- What it does: closes the cable channel along the outside of a welding robot's upper arm, and comes off when a lead is changed.
- The channel is 38 mm wide and 19 deep. The leads lie wholly inside it.
- The milled land round it is 66 mm wide, flat and level on both sides.
- Six M5 threads in the land: two rows 52 mm apart, each with three threads at 125 mm pitch.
- Clamp bars cross the land beyond both ends of the rows. The clear length between them is 276 mm, centred on the threads.
- Somebody may lean on it: allow 200 N on a hand's breadth.
- Spatter and grinding dust.
- 1,500 a year.

Since the leads lie below the land, the cover needs no depth. A flat plate of 2 mm S235 does the job, laser cut with its holes in one pass, edges broken and painted. A pressed lid would need a tool and gain nothing here.

At 274 × 66 mm it fills the land and leaves 1 mm to each clamp bar, so it lifts straight off with the bars in place. The corners have a 4 mm radius. Six holes of 5.5 mm give the M5 screws some play.

The land carries 14 mm of the plate on each side of the channel, so a load only has to cross 38 mm. 200 N in the middle of a 40 mm strip gives 200 × 38/4 = 1,900 N mm on 27 mm³, or 71 MPa.

CAD program (build123d, mm):

```python
"""Cable cover, drawn in its place on the upper arm: z runs along the arm from the shoulder's axis, x across the land from the channel's middle.
The land lies at y = -170 and faces -Y; the middle of the six threads is at z = 421."""

import math
from collections import namedtuple
from build123d import *

def polar(radius, angle, centre=(0, 0)):
    return (centre[0] + radius * math.cos(math.radians(angle)), centre[1] + radius * math.sin(math.radians(angle)))


def grid(firsts, seconds, centre=(0, 0)):
    return [(centre[0] + a, centre[1] + b) for a in firsts for b in seconds]


def disc(centre, radius):
    """A circle, written like a rounded rectangle: from, to, from, to, corner radius."""
    return (centre[0] - radius, centre[0] + radius, centre[1] - radius, centre[1] + radius, radius)


class Side(namedtuple("Side", "way level")):
    """A face square to an axis: the way it looks and its coordinate. Points on it are the other two coordinates."""

    def under(self, depth):
        return Side(self.way, self.level - depth if self.way[0] == "+" else self.level + depth)

    def back(self):
        return Side({"+": "-", "-": "+"}[self.way[0]] + self.way[1], self.level)

    def point(self, on):
        k = "XYZ".index(self.way[1])
        return Vector(*on[:k], self.level, *on[k:])

    def plane(self, on=(0, 0), angle=0):
        origin = self.point(on)
        return Plane(origin, self.point(polar(1, angle, on)) - origin, origin - self.under(1).point(on))

    def at(self, on=(0, 0), angle=0):
        return self.plane(on, angle).location


Thread = namedtuple("Thread", "pitch clearance counterbore head key")
METRIC = {3: Thread(0.5, 3.4, 6.5, 5.5, 2.5), 4: Thread(0.7, 4.5, 8, 7, 3), 5: Thread(0.8, 5.5, 10, 8.5, 4),
          6: Thread(1, 6.6, 11, 10, 5), 8: Thread(1.25, 9, 14, 13, 6), 10: Thread(1.5, 11, 17.5, 16, 8),
          12: Thread(1.75, 13.5, 20, 18, 10)}
ARM_LAND = Side("-Y", -170)
LAND_HALF = 33
LAND_HOLES = (-26, 26)
COVER_Z, COVER_THICK = (284, 558), 2
COVER_SCREWS = grid(LAND_HOLES, (296, 421, 546))


def patches(side, areas):
    """Rounded rectangles and circles on a side, run together."""
    plane = side.plane()
    with BuildSketch(plane) as sketch:
        for a0, a1, b0, b1, radius in areas:
            with Locations(plane.to_local_coords(side.point(((a0 + a1) / 2, (b0 + b1) / 2)))):
                if math.isclose(a1 - a0, 2 * radius) and math.isclose(b1 - b0, 2 * radius):
                    Circle(radius)
                elif math.isclose(a1 - a0, 2 * radius):
                    SlotOverall(b1 - b0, a1 - a0, rotation=90)
                elif math.isclose(b1 - b0, 2 * radius):
                    SlotOverall(a1 - a0, b1 - b0)
                else:
                    RectangleRounded(a1 - a0, b1 - b0, radius)
    return sketch.sketch


def plate(side, area, thickness):
    extrude(patches(side, [area]), amount=thickness, dir=side.plane().z_dir)


def cut_out(side, areas, thickness):
    """Openings that the laser cuts with the outline."""
    extrude(patches(side, areas), amount=thickness, dir=-side.plane().z_dir, mode=Mode.SUBTRACT)


def holes(points, size):
    return [disc(p, METRIC[size].clearance / 2) for p in points]


with BuildPart() as cover:
    plate(ARM_LAND, (-LAND_HALF, LAND_HALF, *COVER_Z, 4), COVER_THICK)
    cut_out(ARM_LAND.under(-COVER_THICK), holes(COVER_SCREWS, 5), COVER_THICK)

result = cover.part
```
